- Protects an inspection camera at the end of a robot arm, where every gram counts.
- Datum: the back face of the camera's rail at its upper end, x along the rail, z toward the camera.
- Rail: 51 mm wide, 8 mm thick, with M3 threads in both edges at x 20 and 135, z 4.
- Camera: 44 mm wide, z 8 to 46, ending at x 152, where the lens begins and must stay free.
- An adapter plate, 50 mm wide and reaching z 48, covers x −8 to 0.
- A small cable plug leaves the camera's +y side at x 75, z 28.
- The camera must be reachable by taking out a few screws.
- 20 a year.

The rail already closes one side and the adapter plate one end, so the hood needs only three walls. It is a channel of 1.5 mm 5052 sheet, laser cut and bent twice, and weighs about 100 g.

Inside it is 51 mm wide, so the legs lie flat against the rail's edges. Four M3 screws through 3.4 mm holes hold it. With these out and the cable unplugged, it lifts straight off. It is 50 mm deep outside, which leaves 0.5 mm over the adapter plate and 2.5 mm over the camera.

The 160 mm length starts at x −8, covering the adapter's edge, and stops at x 152, level with the camera's front. The lens stays open for focusing. The bends have 1.5 mm inside radius, equal to the sheet, which this alloy takes without cracking.

One 12 mm hole in the +y leg lets the cable plug through.

The model, in FreeCAD:

```python
"""Camera hood."""

import FreeCAD as App
import Part
from FreeCAD import Vector

ADAPTER_T = 8
RAIL_X = 32
RAIL_W = 51
RAIL_T = 8
HOOD_L = 160
HOOD_DEPTH = 50
HOOD_T = 1.5
LENS_X = 60
HOOD_SCREWS = (20, 135)
LIGHT_LEAD = 75
LIGHT_HOLE = 12
FREE = {3: 3.4, 4: 4.5, 5: 5.5, 6: 6.6, 8: 9}

LENS_UP = LENS_X - RAIL_X


def rounded_block(half, height, radius):
    """A block along the hood with its two long top edges rounded."""
    block = Part.makeBox(HOOD_L, 2 * half, height, Vector(-ADAPTER_T, -half, 0))
    edges = [e for e in block.Edges if e.BoundBox.ZMin > height - 0.01 and e.BoundBox.XLength > 1]
    return block.makeFillet(radius, edges)


def make_camera_hood():
    half, t = RAIL_W / 2, HOOD_T
    hood = rounded_block(half + t, HOOD_DEPTH, 2 * t).cut(rounded_block(half, HOOD_DEPTH - t, t))
    holes = [
        Part.makeCylinder(FREE[3] / 2, 2 * RAIL_W, Vector(x, -RAIL_W, RAIL_T / 2), Vector(0, 1, 0))
        for x in HOOD_SCREWS
    ]
    holes.append(Part.makeCylinder(LIGHT_HOLE / 2, 4 * t, Vector(LIGHT_LEAD, half - 2 * t, LENS_UP), Vector(0, 1, 0)))
    return hood.cut(holes)


result = make_camera_hood()
Part.show(result)
```
